- Job: sealed body of the left drive of a pipe crawler; 60 a year.
- Datum: x from mid-wheelbase to the rear, y outward from the inner face, z from the axles.
- Axles at x ±164.25. Inner bearings 30 x 7, at y 6 to 13. Seal carriers of 48 enter the outer wall at y 83, with four M3 on a 55 circle.
- Motor axis at y 32.5; its bracket hangs from z 19 by four M3, with two dowels of 5. Chain at y 62, closed by hand from outboard of it.
- Tyres of 196 diameter start at y 87.
- Bridge foot at z 30: four M6 on 84 x 27 round x 0, y 32.5; dowels of 6 at x ±42, y 6.75.
- Tow lug on top: M6 at x 221 and 240, y 7.4; pull 1 kN.
- A flat cover, screwed on, closes the underside at z -30. A keel under it has four M4 of its own, at x ±88, y 5.5 and 77.5.
- Wheel guards on top: M6 at x ±104.25 and ±224.25, y 76.
- Through the roof: a socket M16 x 1.5 at x 226, y 41, and a fill valve M8 x 1 at x 203, y 45, both with seals of their own.
- From the ceiling at z 16 hang the chain shoe (two M4), driver board, braking resistor and lead channel (seven M3), and an earth tag (M3 at x 205, y 59).
- For a narrow layout, a tie is screwed by two M4 into a notch of 26 x 11 x 4 at the front, in the top inner corner.
- Sewage outside, 1 bar; low mass matters.

The body must hold two axles in line, stay tight and weigh little. I mill it from 6061 and anodise it, but the earth tag's thread and a spot of 8 mm round it stay bare, or the housing isn't earthed; 60 a year don't repay a casting pattern that still needs all the boring.

It is 500 x 83 x 60 mm and open below. Between the tyres are 328.5 - 196 = 132.5 mm, so a bay 120 long can stand out to 111 mm. It gives the room to close the chain.

Each inner bearing seat is bored through the 48 mm carrier bore, so both are cut in one setting. The bore stops 2.5 mm short of the inner face, which leaves no second opening to seal.

The walls are 13.5 mm thick: they take the cover's cord groove, with the M4 threads outside it. The roof is 14 mm at the pads, and 11 over the motor's bracket, for blind threads; in the pockets between it is 4 mm. At 1 bar a strip across the 56 mm pockets, taken as clamped, sees 0.1 x 56² / (2 x 4²) = 10 MPa.

The bridge's four M6 x 12 pass 3.5 mm of its foot and enter the roof by 8.5 mm, so their threads are 9 mm deep and the core holes 11. Under the 1.5 mm point of a common 5 mm drill, 14 - 11 - 1.5 = 1.5 mm of roof are left. Threads of 10.5 mm would need core holes of 12.5; the drill's point would use up the rest, and the housing would leak there.

CAD program (FreeCAD, mm):

```python
"""Left housing, mirrored from the right one: outward is -y here, so the brief's y are negative."""

import math
import FreeCAD as App
import Part
from FreeCAD import Vector

SIDES = (-1, 1)
WHEELBASE = 328.5  # what 82 links of the chain span
AXLE_X = WHEELBASE / 2
PITCH = {3: 0.5, 4: 0.7, 5: 0.8, 6: 1, 8: 1.25}
LEAD = 0.5  # lead-in chamfer
EDGE = 0.8  # chamfer on outside edges
GRIP = 0.02  # off the hole of a dowel that is pressed
GROOVE_W = 2.7
GROOVE_DEEP = 1.5
HOUSING_L, HOUSING_W, HOUSING_H = 500, 83, 60
TOP, RIM = HOUSING_H / 2, -HOUSING_H / 2
BAY_L, BAY_W = 120, 111  # the wider part between the wheels
CORNER_R, POCKET_R, NECK_R = 2, 8, 12
NOTCH_L, NOTCH_W, NOTCH_DEEP, NOTCH_TAP = 26, 11, 4, 8
NOTCH_HOLES = [(x - HOUSING_L / 2, NOTCH_W / 2, TOP - NOTCH_DEEP) for x in (7, 18)]
WALL = 13.5
CORD_INSET = 10.5
CEILING, BRACKET_PAD, VAULT = 16, 19, 26  # the room's height at its pads, over the motor's bracket and in its bays
MOTOR_Y = 32.5
BAYS = [(-192, -140), (-34, 34), (47, 93), (139, 192)]
TROUGHS = [(-AXLE_X, AXLE_X, 51, HOUSING_W - WALL), (20, 64, 24, 41)]  # for the chain and over the motor
TROUGH_R = 5.8
MOUNT_X, MOUNT_SPAN, MOUNT_DEEP = 42, 27, 9  # the point of the core drill leaves 1.5 of the roof
MOUNT_HOLES = [(s * MOUNT_X, MOTOR_Y + t * MOUNT_SPAN / 2, TOP) for s in SIDES for t in SIDES]
MOUNT_DOWELS = [(s * MOUNT_X, WALL / 2, TOP) for s in SIDES]
DOWEL_DEEP = 6
SOCKET_AT = (226, 41, TOP)
VALVE_AT = (203, 45, TOP)
VALVE_M = 8
COVER_INSET = 5.5
COVER_TAP = 10
KEEL_SCREWS = [(s * 88, y) for s in SIDES for y in (COVER_INSET, HOUSING_W - COVER_INSET)]
COVER_SCREWS = [(s * x, y) for s in SIDES for x, y in (
    (48, COVER_INSET), (135, COVER_INSET), (238, COVER_INSET), (238, HOUSING_W - COVER_INSET), (112, HOUSING_W - COVER_INSET), (40, BAY_W - COVER_INSET))]
GUARD_T = 25
GUARD_Y = HOUSING_W - GUARD_T / 2
GUARD_SCREW_X = 60
GUARD_SCREW_Y = 5.5
GUARD_TAP = 12
GUARD_HOLES = [(end * AXLE_X + s * GUARD_SCREW_X, GUARD_Y + GUARD_SCREW_Y, TOP) for end in SIDES for s in SIDES]
AXLE_D = 17
BEARING = (AXLE_D, 30, 7)  # 6903
INNER_BEARING_Y = 6
SHOULDER_D, RELIEF_Y = 26, 2.5
CARRIER_D = 48
CARRIER_PCD = 55
CARRIER_TAP = 7.5
PINION_SHOULDER = 32
THRUST_T = 1.5
BRACKET_T = 34.5
BRACKET_SPAN = 30.4
BRACKET_TAP = 7
BRACKET_X = AXLE_X - PINION_SHOULDER - THRUST_T - BRACKET_T  # the gearbox's face
BRACKET_HOLES = [(BRACKET_X + x, MOTOR_Y + s * BRACKET_SPAN / 2, BRACKET_PAD) for x in (6, BRACKET_T - 6) for s in SIDES]
BRACKET_DOWELS = [(BRACKET_X + x, MOTOR_Y, BRACKET_PAD) for x in (BRACKET_T - 6, 10)]
BRACKET_DOWEL = 5
SMALL_DOWEL_L = 10
SHOE_Y = (55, 71, 85)
SHOE_SPAN = 20
SHOE_TAP = 8.5
SHOE_HOLES = [(s * SHOE_SPAN / 2, (SHOE_Y[1] + SHOE_Y[2]) / 2, CEILING) for s in SIDES]
STUD_TAP = 7.5
DRIVER_L = 94
DRIVER_W = 36
DRIVER_X = -103
DRIVER_HOLES = [(x, t * (DRIVER_W / 2 - 4)) for x in (-33, DRIVER_L / 2 - 4) for t in SIDES]
DRIVER_POSTS = [(DRIVER_X + x, MOTOR_Y + y, CEILING) for x, y in DRIVER_HOLES]
DUMP_AT = (-222, 58, CEILING)
CHANNEL_POSTS = [(s * 204, MOTOR_Y, CEILING) for s in SIDES]
LUG_T = 14.8
LUG_SCREW_X = (221, 240)
LUG_TAP = 12
LUG_HOLES = [(x, LUG_T / 2, TOP) for x in LUG_SCREW_X]
SOCKET_M = 16
EARTH_TAP = 6.5
HOUSING_EARTH = (205, 59, CEILING)
Y = Vector(0, 1, 0)
Z = Vector(0, 0, 1)


def circle_of(radius, count, start=0):
    return [(radius * math.cos(a), radius * math.sin(a)) for a in (math.radians(start + 360 * k / count) for k in range(count))]


def blind(body, points, way, d, depth):
    """Holes into the face at those points; way points out of the face."""
    return body.cut([Part.makeCylinder(d / 2, depth, Vector(*p), -way) for p in points])


def tapped(body, points, way, m, depth):
    body = blind(body, points, way, m, depth)
    return blind(body, points, way, m - PITCH[m], depth + 2 * PITCH[m])


def bored(body, points, way, d, depth, lead=LEAD):
    body = blind(body, points, way, d, depth)
    return body.cut([Part.makeCone(d / 2 + lead, d / 2, lead, Vector(*p), -way) for p in points])


def rounded(corners, z=0):
    """An outline through square corners (u, v, radius)."""
    points = [Vector(u, v, z) for u, v, _ in corners]
    arcs = []
    for k, (u, v, radius) in enumerate(corners):
        p = points[k]
        back = (points[k - 1] - p).normalize()
        ahead = (points[(k + 1) % len(points)] - p).normalize()
        middle = p + (back + ahead) * (radius * (1 - math.sqrt(0.5)))
        arcs.append((p + back * radius, middle, p + ahead * radius))
    edges = []
    for k, arc in enumerate(arcs):
        edges.append(Part.LineSegment(arcs[k - 1][2], arc[0]).toShape())
        edges.append(Part.Arc(*arc).toShape())
    return Part.Face(Part.Wire(edges))


def oblong(u0, u1, v0, v1, radius, z=0):
    return rounded([(u0, v0, radius), (u1, v0, radius), (u1, v1, radius), (u0, v1, radius)], z)


def housing_plan(inset, end_r, neck_r, bay_r, z=0):
    a, b = HOUSING_L / 2 - inset, BAY_L / 2 - inset
    half = [(a, inset, end_r), (a, HOUSING_W - inset, end_r), (b, HOUSING_W - inset, neck_r), (b, BAY_W - inset, bay_r)]
    return rounded(half + [(-x, y, r) for x, y, r in reversed(half)], z)


def housing_outline(z=0):
    return housing_plan(0, CORNER_R, POCKET_R, POCKET_R, z)


def housing_room(z=0, more=0):
    return housing_plan(WALL - more, POCKET_R + more, NECK_R - more, POCKET_R + more, z)


def housing_bays(z=0):
    return [oblong(a, b, WALL, HOUSING_W - WALL, POCKET_R, z) for a, b in BAYS]


def housing_pad(z=0):
    return oblong(BAYS[2][1] - 2 * POCKET_R, BAYS[3][0] + 2 * POCKET_R, WALL, HOUSING_W - WALL, POCKET_R, z)


def housing_troughs(z=0):
    return [oblong(*sizes, TROUGH_R, z) for sizes in TROUGHS]


def housing_notch(z=0):
    return oblong(-HOUSING_L / 2 - 10, -HOUSING_L / 2 + NOTCH_L, -10, NOTCH_W, 4.5, z)


CARRIER_HOLES = [(end * AXLE_X + x, HOUSING_W, z) for end in SIDES for x, z in circle_of(CARRIER_PCD / 2, 4, 45)]


def make_right_housing():
    housing = housing_outline(RIM).extrude(Z * HOUSING_H)
    housing = housing.makeChamfer(EDGE, [e for e in housing.Edges if e.CenterOfMass.z > TOP - 0.01])
    housing = housing.cut(housing_notch(TOP - NOTCH_DEEP).extrude(Z * NOTCH_DEEP))
    # groove of the cover's cord, then the room for the drive
    land = WALL - CORD_INSET
    groove = housing_room(RIM, land + GROOVE_W / 2).extrude(Z * GROOVE_DEEP)
    groove = groove.cut(housing_room(RIM, land - GROOVE_W / 2).extrude(Z * GROOVE_DEEP))
    housing = housing.cut(groove)
    housing = housing.cut(housing_room(RIM).extrude(Z * (CEILING - RIM)))
    housing = housing.cut(housing_pad(CEILING).extrude(Z * (BRACKET_PAD - CEILING))).removeSplitter()
    for bay in housing_bays(CEILING) + housing_troughs(CEILING):
        housing = housing.cut(bay.extrude(Z * (VAULT - CEILING))).removeSplitter()

    housing = bored(housing, [(end * AXLE_X, HOUSING_W, 0) for end in SIDES], Y, CARRIER_D, WALL, 2 * LEAD)
    axles = [(end * AXLE_X, WALL, 0) for end in SIDES]
    housing = bored(housing, axles, Y, BEARING[1], WALL - INNER_BEARING_Y)  # bearing 6903, H7
    housing = blind(housing, axles, Y, SHOULDER_D, WALL - RELIEF_Y)
    housing = tapped(housing, CARRIER_HOLES, Y, 3, CARRIER_TAP)
    housing = tapped(housing, [(x, y, RIM) for x, y in COVER_SCREWS + KEEL_SCREWS], -Z, 4, COVER_TAP)
    housing = tapped(housing, BRACKET_HOLES, -Z, 3, BRACKET_TAP)
    housing = bored(housing, BRACKET_DOWELS, -Z, BRACKET_DOWEL - GRIP, SMALL_DOWEL_L / 2, 0.3)
    housing = tapped(housing, SHOE_HOLES, -Z, 4, SHOE_TAP)
    housing = tapped(housing, [*DRIVER_POSTS, *CHANNEL_POSTS, DUMP_AT], -Z, 3, STUD_TAP)
    housing = tapped(housing, [HOUSING_EARTH], -Z, 3, EARTH_TAP)
    housing = tapped(housing, MOUNT_HOLES, Z, 6, MOUNT_DEEP)
    housing = bored(housing, MOUNT_DOWELS, Z, 6 - GRIP, DOWEL_DEEP, 0.3)
    housing = tapped(housing, GUARD_HOLES, Z, 6, GUARD_TAP)
    housing = tapped(housing, LUG_HOLES, Z, 6, LUG_TAP)
    housing = tapped(housing, NOTCH_HOLES, Z, 4, NOTCH_TAP)
    housing = blind(housing, [SOCKET_AT], Z, SOCKET_M, TOP - CEILING)
    housing = blind(housing, [VALVE_AT], Z, VALVE_M, TOP - CEILING)
    return housing


piece = make_right_housing()

result = piece.mirror(Vector(0, 0, 0), Y)
Part.show(result)
```
